Water with soap compound enters our finishing bowl through its side, 50 mm below the steel rim. This part leads it from a hose elbow outside, through wall and lining, into the channel.

Measured inward from the outside of the wall:
- The wall is 7.9 mm of mild steel, rolled to an outside radius of 533 mm, with a radial hole of 22 mm.
- A urethane lining is cast behind it, round your part. Its wet face lies at 31.9 mm.
- Ceramic media strike that face, so nothing may stand out of it.

The elbow has a taper thread R1/4 and screws in about 10 mm. Flow is up to 2 litres a minute into an open channel. No water may get between steel and urethane, where it would loosen the bond. The bowl shakes at 1,238 cycles a minute, so the joint to the wall must not work loose. 40 a year.

Water must not touch the joint between wall and lining, so the boss runs through both in one piece. Its spigot is 31.4 mm long and ends about 0.5 mm behind the lining's face, out of the media's way. The edge between spigot and urethane stays wet there, so the urethane must bond to the spigot too: its outside is roughened and primed before the lining is cast.

The spigot is 21.8 mm across, 0.1 mm a side less than the hole. A flange of 38 mm, 4 mm thick, stops it on the wall and gives the weld an edge that shaking cannot loosen.

Thread and bore stay wet and cannot be painted, so the part is stainless. The low-carbon grade 304L keeps its corrosion resistance beside the weld. All its shapes are round, and it is turned from bar.

The port is Rp1/4, threaded 14 mm deep for the 10 mm of elbow. About 4.3 mm of wall remains round it. Behind it the bore narrows to 9 mm, where 2 litres a minute flow at 33,300 / 63.6 = 520 mm/s.

The part in CadQuery (millimetres):

```python
"""Inlet boss. Runs through wall and lining; z = 0 on the outside of the wall, and z points outward, so the brief's depths are negative here. Port Rp1/4, ISO 7"""

import cadquery as cq

FIT_UP = 0.1  # gap a side between the spigot and its hole in the wall
R_1_4 = (13.157, 1.337)
R_1_4_CORE = 11.8
WALL_R = 533.4
LINING_RIM_R = 502
INLET_D = 22 - 2 * FIT_UP
INLET_FLANGE = 38
INLET_FLANGE_T = 4
INLET_L, INLET_BORE, INLET_TAP, INLET_CORE_L = WALL_R - LINING_RIM_R, 9, 14, 18


def blind_thread(d, length, core, core_length):
    """The room of a tapped hole below z = 0, with its core hole and the drill's point."""
    return (
        cq.Workplane("XZ")
        .polyline([(0, 0), (d / 2, 0), (d / 2, -length), (core / 2, -length), (core / 2, -core_length), (0, -core_length - 0.3 * core)])
        .close()
        .revolve(360, (0, 0, 0), (0, 1, 0))
    )


boss = (
    cq.Workplane("XY")
    .circle(INLET_FLANGE / 2)
    .extrude(INLET_FLANGE_T)
    .faces(">Z")
    .edges()
    .chamfer(1)
    .faces("<Z")
    .workplane()
    .circle(INLET_D / 2)
    .extrude(INLET_L)
    .faces(">Z")
    .workplane()
    .hole(INLET_BORE)
    .cut(blind_thread(R_1_4[0], INLET_TAP, R_1_4_CORE, INLET_CORE_L).translate((0, 0, INLET_FLANGE_T)))
)

result = boss
```
